- Carries and guides the quick-change battery in a humanoid robot's back.
- Datum: X forward from the plane where the pack's fixing ears bear, Y from the middle, Z up from the surface the pack stands on.
- Pack: 3.6 kg, 156 wide, 150 high, from X -12 to 67.5. It slides in from behind and must meet a floating connector in front.
- Its two ears take M5 screws at Y ±82.6, Z 6; they cover Z 0.5 to 11.5.
- Side plates: inner faces at Y ±87, each with holes for M3 screws at X 10 and 54, Z -3.
- A bulkhead stands at X 68. Below, 34 mm are free under Z -6.
- The robot walks and may stumble; allow five times the pack's weight.
- Indoor use, frequent swaps by hand.
- 50 a year.

The load is small: 3.6 kg at five times its weight is 177 N, shared by four M3 screws in the edges. What matters is that the pack finds its connector every time. So the tray is milled in one piece from 7075 plate, with the guides and the floor cut together.

The floor is 6 mm, enough to tap M3 into its edge. Two rails 12 mm high stand 156.6 apart, which leaves the pack 0.3 mm on each side. Their rear ends flare by 0.7 mm to catch it.

The rails are 8.7 mm wide and reach out to the side plates, so their ends have room for the M5 screws. No separate bracket is needed.

Frequent swaps would wear out threads cut straight into the aluminium. So both holes are tapped 12 deep for steel wire inserts M5, 7.5 mm long, set 4 mm deep. There the rail leaves 1.3 mm of wall beside them. Their thread has to be cut in through the flared mouth, where only 0.6 mm is left, but no insert pulls on that thin edge. A 16 mm screw through the 6 mm ear still grips 6 mm of the insert.

Two windows of 40 × 60 mm save about 80 g. They leave a 16 mm bridge under the middle of the pack and solid metal round the edge screws.

CAD program (CadQuery, mm):

```python
"""Battery tray. The pack slides in between two rails, whose ends take its screws.
Drawn from the robot's waist: the brief's datum lies at X -76, Y 0, Z 122."""

import cadquery as cq

SHOULDER_Y = 216
SHOULDER_LENGTH = 73
THREAD, THREAD_PITCH = 3, 0.5
PITCH_GAP = 50  # from the shoulder's centre to the pitch drive's output
TRAY_Z = (116, 122)
TRAY_X, RAIL_TOP = (-76, -12), 134
SIDE_OUT = SHOULDER_Y - PITCH_GAP - SHOULDER_LENGTH
SIDE_IN = SIDE_OUT - 6
TRAY_SCREWS = [(x, TRAY_Z[0] + 3) for x in (-66, -22)]
BATTERY = (-88, -8.5, -78, 78, TRAY_Z[1], 272)
BATTERY_SCREWS = [(way * 82.6, 128) for way in (1, -1)]
INSERT_THREAD, INSERT_DRILL = 6.04, 5.2  # for steel wire inserts M5 x 7.5, set 4 deep, behind the flare

tray = (
    cq.Workplane("XY", origin=(sum(TRAY_X) / 2, 0, TRAY_Z[0]))
    .rect(TRAY_X[1] - TRAY_X[0], 2 * SIDE_IN)
    .extrude(TRAY_Z[1] - TRAY_Z[0])
)
for way in (1, -1):
    rail = [(TRAY_X[0], SIDE_IN), (TRAY_X[0], BATTERY[3] + 1), (TRAY_X[0] + 4, BATTERY[3] + 0.3), (TRAY_X[1], BATTERY[3] + 0.3), (TRAY_X[1], SIDE_IN)]
    tray = tray.union(
        cq.Workplane("XY", origin=(0, 0, TRAY_Z[1]))
        .polyline([(x, way * y) for x, y in rail])
        .close()
        .extrude(RAIL_TOP - TRAY_Z[1])
    )

# tapped for the inserts, and drilled three pitches deeper
rail_end = cq.Workplane("YZ", origin=(TRAY_X[0], 0, 0)).pushPoints(BATTERY_SCREWS)
tray = tray.cut(rail_end.circle(INSERT_THREAD / 2).extrude(12, combine=False))
tray = tray.cut(rail_end.circle(INSERT_DRILL / 2).extrude(14.4, combine=False))

for way in (1, -1):
    window = (
        cq.Workplane("XY", origin=(-44, way * 38, TRAY_Z[0]))
        .rect(40, 60)
        .extrude(TRAY_Z[1] - TRAY_Z[0])
        .edges("|Z")
        .fillet(8)
    )
    tray = tray.cut(window)

    # a blind hole is drilled three pitches deeper
    side = cq.Workplane("XZ", origin=(0, way * SIDE_IN, 0)).pushPoints(TRAY_SCREWS)
    tray = tray.cut(side.circle(THREAD / 2).extrude(way * 8, combine=False))
    tray = tray.cut(side.circle((THREAD - THREAD_PITCH) / 2).extrude(way * (8 + 3 * THREAD_PITCH), combine=False))

result = tray
```
